- Ground storey on the dwelling side of a 1:87 farmhouse; plastered look, unpainted.
- Datum: outer face, mid-length, ground (X, Y; depth inward).
- Ends: neighbours slant at 45 degrees from (±63, depth 2) to (±64.5, 0.5); this wall closes the corners to X ±65.
- Upper wall: 2 mm thick, stands on it at Y = 26.5, flush.
- Floor: 1.6 mm thick, edge 2.05 mm deep, notch 4.1 mm wide at X = 0; possible 0.5 mm burr at X = 20. It locates this wall.
- Window pairs from behind at (-32.7, 16) and (40.7, 16): bodies 7.56 x 8.96 mm, 10.2 mm apart.
- Door from behind at (0, 12.5): body 10.76 x 20.76 mm.
- Hens' ramp: peg 1.76 mm across, 1.5 mm long, at (-53.1, 4.5). Its landing, at Y = 9.7 and X -54.1 to -49.1, needs a visible hens' door.
- Load: 20 N inward at the top joint.
- 10,000 a year.

The plastic has to flow round five openings, so I keep the panel an even 2 mm and injection mould it flat in cream HIPS. The plaster itself is smooth.

Openings are 7.8 x 9.2 mm for the windows and 11 x 21 mm for the door, measured at the back, which leaves 0.12 mm a side. They narrow outward by 1 degree, so the core forms them. Each window pair has a shared head and sill, 0.6 mm proud. The door has a flat surround of 0.35 mm.

The hens' door never opens, so three raised planks above the landing are enough. A 2 mm hole takes the ramp's peg.

On the back, a lip 0.9 mm thick reaches 1.5 mm up behind the upper wall and takes its inward push. Ledges and a 4 mm lug locate the wall on the floor, and a 0.5 mm relief clears the burr. The gate is on the foot.

The model, in FreeCAD:

```python
"""Plaster wall."""

import FreeCAD as App
import Part
from FreeCAD import Vector
from math import cos, radians, sin, tan

length = 130
storey = 26.5
wall, floor_thick = 2, 1.6
land = 0.5  # blunt tip of each mitre; this wall's tips cover its neighbours' ends
lip, lap = 0.9, 1.5  # the lip behind each level seam, and its reach to either side of it
play = 0.12
draft = 1
rib_width = 0.9
rib_height = 1.5
lug = 4
gate_seat, gate_relief = 5, 0.5  # the relief that keeps the floor's gate mark off the seam: its width and depth
gate_at = 20  # the relief's place along the wall
batten_height = 0.35
batten_span = 76
lower_battens = 29
batten_pitch = batten_span / (lower_battens - 1)
trim_width, trim_height, trim_flank = 1.2, 0.6, 25
head_length = 19.6
sill_length = 18.4
mortar = 0.1
window = (7.8, 9.2)
window_spacing = 10.2
twin = [(-window_spacing / 2, 0), (window_spacing / 2, 0)]
bay = 15 * batten_pitch
lower_windows_at = [(x, 16) for x in (-bay + 8, bay)]
door = (11, 21)
door_at = (0, 12.5)
ramp_angle = 38
toe = 0.3
plank = 2.3
deck = 0.9
ramp_planks, landing = 6, 5
ramp_run = ramp_planks * plank * cos(radians(ramp_angle))
ramp_top = toe + deck + ramp_planks * plank * sin(radians(ramp_angle))
peg, peg_at = 2, (ramp_run + 1, 4.5)
hen_planks, hen_plank = 3, (1.2, 4.5)


def rectangle(width, depth, x, y, z):
    """A level rectangular wire about a centre."""
    w, d = width / 2, depth / 2
    corners = [(x - w, y - d), (x + w, y - d), (x + w, y + d), (x - w, y + d), (x - w, y - d)]
    return Part.makePolygon([Vector(px, py, z) for px, py in corners])


def rounded(centres, r, z):
    """A level wire of equal arcs and the lines between them. The arcs' centres run anticlockwise from the lower right."""
    sweep = 360 / len(centres)
    arcs = []
    for i, (x, y) in enumerate(centres):
        turns = [radians(-90 + (i + t) * sweep) for t in (0, 0.5, 1)]
        arcs.append(Part.Arc(*[Vector(x + r * cos(a), y + r * sin(a), z) for a in turns]))
    edges = []
    for arc, following in zip(arcs, arcs[1:] + arcs[:1]):
        edges.append(arc.toShape())
        edges.append(Part.LineSegment(arc.EndPoint, following.StartPoint).toShape())
    return Part.Wire(edges)


def raised(size, places, base, height, angle):
    """Rectangular blocks that stand on a level and narrow away from it."""
    inset = abs(height) * tan(radians(angle))
    return [
        Part.makeLoft(
            [
                rectangle(size[0], size[1], x, y, base),
                rectangle(size[0] - 2 * inset, size[1] - 2 * inset, x, y, base + height),
            ],
            True,
            True,
        )
        for x, y in places
    ]


def sunk(size, places, top, depth, angle=draft):
    """Rectangular blocks that hang from a level and narrow downward: the lip, the ledges and the lug."""
    return raised(size, places, top, -depth, angle)


def panel(span, bottom, top, covers=False):
    """A plain wall with mitred ends. One that covers has its tips run on to the corner."""
    tip = span / 2 - land
    end = [(span / 2 - wall, -wall), (tip, -land)]
    end += [(span / 2, -land), (span / 2, 0)] if covers else [(tip, 0)]
    outline = end + [(-x, z) for x, z in reversed(end)] + end[:1]
    profile = Part.makePolygon([Vector(x, bottom, z) for x, z in outline])
    return Part.Face(profile).extrude(Vector(0, top - bottom, 0))


def footing(span, top, covers=False):
    """The lower panel of a wall. The upper one stands on its top edge, against the lip; the floor lies under two ledges and round a lug."""
    body = panel(span, 0, top, covers).multiFuse(
        sunk((span - 6 * wall, 2 * lap), [(0, top)], -wall, lip)  # lip
        + sunk((span / 3, rib_width), [(x, floor_thick + rib_width / 2) for x in (-span / 4, span / 4)], -wall, rib_height)  # ledges
        + sunk((lug, rib_width), [(0, floor_thick / 2)], -wall, rib_height)  # lug
    )
    if covers:  # a relief in each long wall clears the floor's gate mark, whichever way round the floor lies
        body = body.cut(raised((gate_seat, 2 * floor_thick), [(gate_at, 0)], -wall, gate_relief, draft))
    return body


def window_trim(places):
    """The head and sill that a pair of windows shares."""
    reach = (window[1] + trim_width) / 2 + play
    inset = trim_height * tan(radians(trim_flank))
    r = trim_width / 2
    flat = head_length / 2 - r
    corner = trim_width / 3
    a, b = sill_length / 2 - corner, trim_width / 2 - corner
    trims = []
    for x, y in places:
        mid = y + reach
        head = [(x + flat, mid), (x - flat, mid)]
        trims.append(Part.makeLoft([rounded(head, r, 0), rounded(head, r - inset, trim_height)], True, True))
        mid = y - reach
        sill = [(x + a, mid - b), (x + a, mid + b), (x - a, mid + b), (x - a, mid - b)]
        trims.append(Part.makeLoft([rounded(sill, corner, 0), rounded(sill, corner - inset, trim_height)], True, True))
    return trims


def openings(size, places, back=-wall):
    """Openings through a panel and its trim. They have their size at the panel's back and narrow outward, like their inserts."""
    return raised(size, places, back, wall + 2 * trim_height, draft)


def pairs(places):
    return [(x + dx, y) for x, y in places for dx, _ in twin]


# door surround, and the planks of a shut hens' door over the landing
surround = raised(
    (door[0] + 2 * trim_width, door[1] + 2 * trim_width), [door_at], 0, batten_height, trim_flank
)
hen_x = ramp_run + landing / 2 - length / 2
hen_y = ramp_top + play + hen_plank[1] / 2
hen_door = raised(
    hen_plank,
    [(hen_x + (i - (hen_planks - 1) / 2) * (hen_plank[0] + mortar), hen_y) for i in range(hen_planks)],
    0,
    batten_height,
    trim_flank,
)
peg_hole = Part.makeCylinder(peg / 2, 4 * wall, Vector(peg_at[0] - length / 2, peg_at[1], -2 * wall))

result = (
    footing(length, storey, covers=True)
    .multiFuse(window_trim(lower_windows_at) + surround + hen_door)
    .cut(openings(window, pairs(lower_windows_at)) + openings(door, [door_at]) + [peg_hole])
    .removeSplitter()
)
Part.show(result)
```
